Four electronic units of a delivery cart are wired on the bench and then set into the chassis together on this part, 150 times a year. From its centre, the chassis offers four M5 threads at 60 mm fore and aft and 127 mm to each side, on two beams that run fore and aft; the units sit in a row across the cart: a servo drive centred 58 mm to the right with M4 holes at 138 x 60 mm, a safety relay at 175 mm right with two M4 holes 134 mm apart fore and aft, a power board at 55 mm left with M3 holes at 120 x 86 mm, and a controller board at 175 mm left with M3 holes at 90 x 70 mm. Across the cart the relay measures 70 mm and the controller board 80 mm. Posts stand 103 mm ahead and cables rise 106 mm behind, and the units weigh about 1 kg together.

The part is a shelf that must stay flat under boards while both ends overhang the beams. Aluminium sheet of 2 mm, laser-cut and bent, is light and helps spread the drive's heat.

It is 432 mm across, so the relay and the controller board lie wholly on it. Each end then overhangs its screws by 89 mm. Lips 16 mm high along the front and rear edges run the full width and stiffen those overhangs, which a flat sheet would let sag and shake.

It is 186 mm fore and aft. That leaves 182 mm between the lips, enough for the 151 mm drive flange, and 10 mm to the posts.

The drive and relay take six pressed-in M4 nuts, in 5.4 mm holes. The boards take eight pressed-in standoffs, in 4.2 mm holes. All can then be screwed down from above, with nothing to hold underneath.

CAD program (CadQuery, mm):

```python
"""Electronics tray. Lies across the two beams.

x = 0 is the cart's middle, 107 mm behind the tray's centre; the front is toward -x and the right toward +y. z = 0 is the tray's underside.
"""

import cadquery as cq

RIVET_NUT_Y = 127
SHELF_T, SHELF_X, SHELF_L, SHELF_W, SHELF_LIP, SHELF_SCREW_PITCH = 2, -107, 186, 432, 16, 120
STANDOFF_D = 4.2
CLINCH_D = 5.4


def grid(dx, dy):
    return [(x, y) for x in (-dx / 2, dx / 2) for y in (-dy / 2, dy / 2)]


DRIVE_AT = (SHELF_X, 58)
DRIVE_HOLES = grid(138, 60)
RELAY_AT = (SHELF_X, 175)
RELAY_HOLES = [(-67, 0), (67, 0)]
POWER_AT = (SHELF_X, -55)
POWER_HOLES = grid(120, 86)
CONTROL_AT = (SHELF_X, -175)
CONTROL_HOLES = grid(90, 70)
CLEAR = {3: 3.4, 4: 4.5, 5: 5.5, 6: 6.6, 8: 9, 10: 11}


def moved(place, points):
    return [(place[0] + x, place[1] + y) for x, y in points]


def block(length, height, z, r):
    """A block as wide as the tray, standing on z, with its long bottom edges rounded to r."""
    return (
        cq.Workplane("XY", origin=(SHELF_X, 0, z))
        .box(length, SHELF_W, height, centered=(True, True, False))
        .faces("<Z")
        .edges("|Y")
        .fillet(r)
    )


SHELF_SCREWS = moved((SHELF_X, 0), grid(SHELF_SCREW_PITCH, 2 * RIVET_NUT_Y))
SHELF_NUTS = moved(DRIVE_AT, DRIVE_HOLES) + moved(RELAY_AT, RELAY_HOLES)
SHELF_STANDOFFS = moved(POWER_AT, POWER_HOLES) + moved(CONTROL_AT, CONTROL_HOLES)

tray = block(SHELF_L, SHELF_LIP, 0, 2 * SHELF_T).cut(
    block(SHELF_L - 2 * SHELF_T, SHELF_LIP, SHELF_T, SHELF_T)
)
for points, d in ((SHELF_SCREWS, CLEAR[5]), (SHELF_NUTS, CLINCH_D), (SHELF_STANDOFFS, STANDOFF_D)):
    tray = tray.cut(cq.Workplane("XY").pushPoints(points).circle(d / 2).extrude(SHELF_T))

result = tray
```
